Inside a dry 700 mm pressure sphere, one part carries all the main batteries of an underwater vehicle. It stands upright across the sphere. Positions are from the sphere's axis, across and up, in mm.

- Ten packs, 164 in diameter, 190 long and 9 kg each, stand five to a side. M10 tie rods pass 45 above centre, at (0, 45), (±166, 45) and (±83, -99).
- Four lugs with M8 threads lie on the diagonals at radius 288. They move inward by 1 at depth; the carrier doesn't.
- The surrounding ring's bore is 612.
- A 170 × 110 circuit board, on M3 spacers 5 from its edges, goes above the packs.
- A leak probe, 40 × 70 with two M4 threads 20 apart, belongs at the bottom.
- Leads from the far packs must reach the board.
- A hoisting snatch doubles the packs' weight.
- Live terminals are close by.

Two are needed a year.

The plate must hold 90 kg, insulate, and let the lugs move. Phenolic laminate does not conduct and routes cleanly, so I use a 10 mm disc.

At 606 mm across it leaves 3 mm all round in the ring. The lug holes are radial slots, 9 mm wide, with 4 mm between their end centres. The ring can shrink without squeezing the plate, while the slots' sides still carry the load. A snatch of 1770 N puts about 620 N on each screw, or 8 MPa on 8 × 10 mm of laminate.

The tie rods pass through 11 mm holes, so one rod clamps a pack on each side. The board goes at 195 mm above the axis, clear of the packs, and its spacers screw into tapped holes. Two 60 mm openings at (±140, 150) pass the far packs' leads beside it. The leak probe's holes are 268 mm below the axis, which brings its edge down to the rim.

CAD program (build123d, mm):

```python
"""Rack plate."""

import math
from functools import cache
from build123d import *

CLEAR = {3: 3.4, 4: 4.5, 5: 5.5, 6: 6.6, 8: 9, 10: 11, 16: 17, 20: 21, 24: 25}
LUG_AT = 288
LUG_SLIDE = 2
PACK_PITCH = 166
PACK_ROD = 45  # the tie rod passes between the cells, above the pack's axis
PACKS = [(0, 0)] + [(PACK_PITCH * math.cos(math.radians(a)), PACK_PITCH * math.sin(math.radians(a))) for a in (0, 180, 240, 300)]
RACK_RODS = [(x, y + PACK_ROD) for x, y in PACKS]
RACK_R = 303
RACK_T = 10
RACK_WAYS = [(-140, 150), (140, 150)]
RACK_WAY_D = 60
BOARD_EDGE = 5  # from a board's edge to its screws
BATTERY_BOARD, BATTERY_BOARD_AT = (170, 110), (0, 195)
MODULES = {"compass": ((60, 45, 25), (0, 220)), "modem": ((160, 65, 35), (0, 155)), "reserve": ((150, 70, 70), (0, -190)),
           "leak": ((40, 70, 12), (0, -268)), "computer": ((120, 90, 40), (0, 0))}  # size, place
MODULE_EDGE = 10
SIDES = (1, -1)  # starboard, port
UP = (Align.CENTER, Align.CENTER, Align.MIN)
DOWN = (Align.CENTER, Align.CENTER, Align.MAX)


def at_height(points, z):
    return [Pos(x, y, z) for x, y in points]


def bore(places, *steps):
    """Holes down the -z of each place; a step is a diameter and its depth."""
    with Locations(*places):
        for diameter, depth in steps:
            Cylinder(diameter / 2, depth, align=DOWN, mode=Mode.SUBTRACT)


def drum(diameter, start, end, mode=Mode.ADD):
    """A cylinder on the z axis between two heights."""
    with Locations((0, 0, start)):
        Cylinder(diameter / 2, end - start, align=UP, mode=mode)


def board_screws(size, centre=(0, 0)):
    return [(centre[0] + sx * (size[0] / 2 - BOARD_EDGE), centre[1] + sy * (size[1] / 2 - BOARD_EDGE)) for sx in SIDES for sy in SIDES]


def module_screws(size, centre=(0, 0)):
    return [(centre[0] + side * (size[0] / 2 - MODULE_EDGE), centre[1]) for side in SIDES]


def lug_slots(thickness):
    """At 6000 m the ring's lugs move in by 1 mm; what stands on them does not shrink."""
    with BuildSketch() as slots:
        with PolarLocations(LUG_AT, 4, 45):
            SlotCenterToCenter(2 * LUG_SLIDE, CLEAR[8])
    extrude(slots.sketch, thickness, mode=Mode.SUBTRACT)


@cache
def make_rack_plate():
    with BuildPart() as part:
        drum(2 * RACK_R, 0, RACK_T)
        bore(at_height(RACK_RODS, RACK_T), (CLEAR[10], RACK_T))
        lug_slots(RACK_T)
        bore(at_height(module_screws(*MODULES["leak"]), RACK_T), (CLEAR[4], RACK_T))
        bore(at_height(RACK_WAYS, RACK_T), (RACK_WAY_D, RACK_T))
        bore(at_height(board_screws(BATTERY_BOARD, BATTERY_BOARD_AT), RACK_T), (3, RACK_T))
    return part.part


result = make_rack_plate()
```
